A robot cell of about 1 t stands on four corner uprights, and this one also hangs a guard door of up to 35 kg. Measured from the floor and from the cell's end and front planes, it fills the height from 19 to 2,421 mm between two end plates; the door starts 104 mm from the end plane. On the front face, 85 mm from the end plane, two hinges take M6 screws 20 mm above and below 545 and 2,175 mm; on the end face, 70 mm from the front plane, a pane takes M6 screws at 269, 734, 1,199, 1,421, 1,886 and 2,351 mm. Rails are welded to it, the robot shakes the roof sideways with 340 N shared by all four, the room is dry, and 60 are needed a year.

Weight hardly matters here: a quarter of 1 t on some 2,200 mm² of steel is 1.1 MPa. Sway and threads decide the section.

I take 100 mm square S235 tube with a 6 mm wall, which stays clear of the door. As a free cantilever, with 85 N at the top, it would move about 0.6 mm, and the welded rails reduce that. The wall also gives an M6 screw one diameter of thread, so hinges and pane need no inserts. The door's weight pulls a hinge with only 343 × 407 / 1,630 = 86 N.

The tube is sawn square to 2,402 mm, then drilled and tapped: four holes in the front face and six in the end face. S235 welds readily to the rails, and paint is enough in a dry room. Turned half round, the same post serves the diagonally opposite corner.

The part in FreeCAD (millimetres):

```python
"""Left post. The origin is the tube's middle, 1,220 mm above the floor and 50 mm from the cell's end and front planes; the end face looks to -x, the front face to -y."""

import FreeCAD as App
import Part
from FreeCAD import Vector

BACK = Vector(0, 1, 0)
SLAB = 19.05


def grid(xs, ys, zs):
    return [Vector(x, y, z) for x in xs for y in ys for z in zs]


def both(size):
    return (-size, size)


def row(pitch, count):
    """Places at an even pitch about the middle."""
    return [pitch * (k - (count - 1) / 2) for k in range(count)]


HEIGHT = 2440
POST = 100
TUBE_WALL = 6
POST_R = 10
POST_L = HEIGHT - 2 * SLAB
DOOR_GAP = 4
DOOR_MID = 1360
HINGE_Z = 815
HINGE_SCREW_X = 17
HINGE_SCREW_Z = 20
SIDE_PANE_Z = (734, 1886)
SIDE_PANE_IN = 70
SIDE_PANE_SCREWS = row(465, 3)


def block(x0, x1, y0, y1, z0, z1, radius=0):
    """Box with its upright edges rounded."""
    box = Part.makeBox(x1 - x0, y1 - y0, z1 - z0, Vector(x0, y0, z0))
    if not radius:
        return box
    upright = [e for e in box.Edges if e.BoundBox.ZLength > (z1 - z0) / 2]
    return box.makeFillet(radius, upright)


def pegs(d, length, points, way):
    return [Part.makeCylinder(d / 2, length, p, way) for p in points]


def box_tube(w, h, wall, radius, length):
    """Hollow section along z, about its middle."""
    outer = block(-w / 2, w / 2, -h / 2, h / 2, -length / 2, length / 2, radius)
    inner = block(wall - w / 2, w / 2 - wall, wall - h / 2, h / 2 - wall, -length / 2, length / 2, max(radius - wall, 0))
    return outer.cut(inner)


hand = 1

middle = HEIGHT / 2
part = box_tube(POST, POST, TUBE_WALL, POST_R, POST_L)

hinges = [DOOR_MID - middle + z + dz for z in both(HINGE_Z) for dz in both(HINGE_SCREW_Z)]
holes = pegs(6, TUBE_WALL, grid([hand * (POST / 2 + DOOR_GAP / 2 - HINGE_SCREW_X)], [-POST / 2], hinges), BACK)

panes = [z + dz - middle for z in SIDE_PANE_Z for dz in SIDE_PANE_SCREWS]
holes += pegs(6, TUBE_WALL, grid([-hand * POST / 2], [SIDE_PANE_IN - POST / 2], panes), Vector(hand, 0, 0))

result = part.cut(holes)
Part.show(result)
```
